Two rods keep the claw of a small robot arm level. This plate joins them at the elbow and turns freely there. Origin on the elbow axis (along y), claw toward -x, z up, mm.
- Elbow: an M4 screw, shared with the forearm, whose far side is at y = 7.
- Rear rod: M4 pivot at (38.5, 25) in x and z, pulling with up to 9 N.
- Front rod: M4 pivot at (-32.5, 28.5), pulling with up to 12 N.
- Both rods are 5 thick and lie between y = 11.2 and 16.2. The rear one is bent, so that both stay at least 30 from the elbow axis.
- The lower arm leaves a radius of 27 free round the elbow for anything below y = 10.
- Tilt on the screw shows up as droop at the claw.
- The arm's servos carry it, so it should be light.
- One per arm, 100 arms a year.

The three pivots are fixed, so the shape is a plate stretched round them. It is 5 thick, with its face at y = 16.5, 0.3 outside the rods. Two windows lighten it.

A plate that thin would wobble. On a 4 mm screw, a 4.1 hole only 5 long allows about 1.1 degrees of tilt. A hub therefore reaches in to y = 7.3, just off the forearm. This makes the bearing 14.2 long and cuts the tilt to about 0.4 degrees. The hub fans out to radius 26, inside the free 27.

Solid, the hub would be heavy. Four cells core it from the far side, leaving ribs of 1.8 and a 2.4 floor against the forearm.

It is printed in PLA with the far side down and the hub up, so the cells' roofs are short bridges. All three holes are drilled in one jig, since their spacing sets the claw's attitude.

The part in FreeCAD (millimetres):

```python
"""Triangle. Origin on the elbow axis."""

import math
import FreeCAD as App
import Part
from FreeCAD import Vector

LUG = Vector(38.5, 25)  # the rear rod's pivot, from the elbow
TRIANGLE_FRONT = Vector(-32.5, 28.5)  # the front rod's pivot, from the elbow
GAP = 0.3  # between links that pass each other
PIVOT_HOLE = 4.1  # drilled; runs on an M4 screw or a 4 mm pin
LEAD_IN = 0.4
BEAM_W = 14
TRIANGLE_Y, TRIANGLE_T = 16.5, 5  # near face of the plate, and its thickness
TRIANGLE_APEX_R, TRIANGLE_EYE_R, TRIANGLE_HUB_R = 8, 6.5, 26
TRIANGLE_CORE, TRIANGLE_RIB, TRIANGLE_RIB_ANGLES = (8, 23.5), 1.8, (54, 86, 118)  # cells in the hub
TRIANGLE_WINDOWS = (((26, 14.5), (32, 20), (29.5, 26), (19, 25.5)), ((-22, 17.5), (-14.5, 27), (-24.5, 28.5), (-26.5, 22.5)))

# Side views are drawn in XY with the near side up (z = -y); the finished part is turned upright.


def polar(r, angle):
    return Vector(r * math.cos(math.radians(angle)), r * math.sin(math.radians(angle)), 0)


def heading(v):
    return math.degrees(math.atan2(v.y, v.x))


def slab(face, far, near):
    """Side view extruded from y = far toward the near side."""
    return face.translated(Vector(0, 0, -far)).extrude(Vector(0, 0, far - near))


def disc(r, far, near):
    """Round slab about the elbow axis."""
    return Part.makeCylinder(r, far - near, Vector(0, 0, -far))


def web(*discs):
    """Outline stretched round discs (centre, radius), listed anticlockwise."""
    discs = list(discs)
    pairs = list(zip(discs, discs[1:] + discs[:1]))
    normals = [heading(b - a) - math.degrees(math.acos((ra - rb) / (b - a).Length)) for (a, ra), (b, rb) in pairs]
    edges = []
    for ((a, ra), (b, rb)), leave, follow in zip(pairs, normals, normals[1:] + normals[:1]):
        sweep = (follow - leave) % 360
        start, middle, end = [b + polar(rb, leave + t * sweep) for t in (0, 0.5, 1)]
        edges.append(Part.LineSegment(a + polar(ra, leave), start).toShape())
        edges.append(Part.Arc(start, middle, end).toShape())
    return Part.Face(Part.Wire(edges))


def rounded(points, radius):
    """Polygon with rounded corners."""
    points = [Vector(*p) for p in points]
    arcs = []
    for before, p, after in zip(points[-1:] + points[:-1], points, points[1:] + points[:1]):
        u, v = (before - p).normalize(), (after - p).normalize()
        half = u.getAngle(v) / 2
        setback = radius / math.tan(half)
        middle = p + (u + v).normalize() * (radius / math.sin(half) - radius)
        arcs.append((p + u * setback, middle, p + v * setback))
    edges = []
    for arc, following in zip(arcs, arcs[1:] + arcs[:1]):
        edges.append(Part.Arc(*arc).toShape())
        edges.append(Part.LineSegment(arc[2], following[0]).toShape())
    return Part.Face(Part.Wire(edges))


def bore(d, length, lead_in=LEAD_IN):
    """Cutter for a through hole from z = 0 to length, chamfered at both mouths."""
    r = d / 2
    profile = [(0, 0), (r + lead_in, 0), (r, lead_in), (r, length - lead_in), (r + lead_in, length), (0, length), (0, 0)]
    face = Part.Face(Part.makePolygon([Vector(x, 0, z) for x, z in profile]))
    return face.revolve(Vector(0, 0, 0), Vector(0, 0, 1), 360)


def pivot_holes(points, far, near, d=PIVOT_HOLE):
    """Cutters for 4 mm pivots through a link that lies between two values of y."""
    return [bore(d, far - near).translated(p + Vector(0, 0, -far)) for p in points]


back, hub_face = TRIANGLE_Y + TRIANGLE_T, BEAM_W / 2 + GAP
corners = (Vector(0, 0), TRIANGLE_APEX_R), (LUG, TRIANGLE_EYE_R), (TRIANGLE_FRONT, TRIANGLE_EYE_R)

plate = slab(web(*corners), back, TRIANGLE_Y)
plate = plate.cut([slab(rounded(window, 2), back, TRIANGLE_Y) for window in TRIANGLE_WINDOWS])
middle = -(back + TRIANGLE_Y) / 2
rims = [e for e in plate.Edges if abs(e.CenterOfMass.z - middle) > TRIANGLE_T / 4]
plate = plate.makeChamfer(0.6, rims)

# the hub, which ends GAP short of the forearm
hub = slab(web(*[(centre, r - 1.5) for centre, r in corners]), TRIANGLE_Y, hub_face)
hub = hub.common(disc(TRIANGLE_HUB_R, TRIANGLE_Y, hub_face))
middle = -(TRIANGLE_Y + hub_face) / 2
hub = hub.makeFillet(3, [e for e in hub.Edges if abs(e.CenterOfMass.z - middle) < 0.1 and e.CenterOfMass.y > 0])

triangle = plate.fuse(hub).removeSplitter()
triangle = triangle.makeFillet(2, [e for e in triangle.Edges if e.CenterOfMass.z > -hub_face - 0.01])

# four cells core the hub from the far side; their roofs are short bridges
roof = hub_face + 2.4
cells = slab(web(*[(centre, r - 3.5) for centre, r in corners]), back, roof)
cells = cells.common(disc(TRIANGLE_CORE[1], back, roof))
cells = cells.cut(disc(TRIANGLE_CORE[0], back, roof))
for angle in TRIANGLE_RIB_ANGLES:
    rib = Part.makeBox(2 * TRIANGLE_HUB_R, TRIANGLE_RIB, back - roof, Vector(-TRIANGLE_HUB_R, -TRIANGLE_RIB / 2, -back))
    cells = cells.cut(rib.rotated(Vector(0, 0, 0), Vector(0, 0, 1), angle))
triangle = triangle.cut(cells)

triangle = triangle.cut(pivot_holes([Vector(0, 0)], back, hub_face) + pivot_holes([LUG, TRIANGLE_FRONT], back, TRIANGLE_Y))

result = triangle.removeSplitter().rotated(Vector(0, 0, 0), Vector(1, 0, 0), 90)
Part.show(result)
```
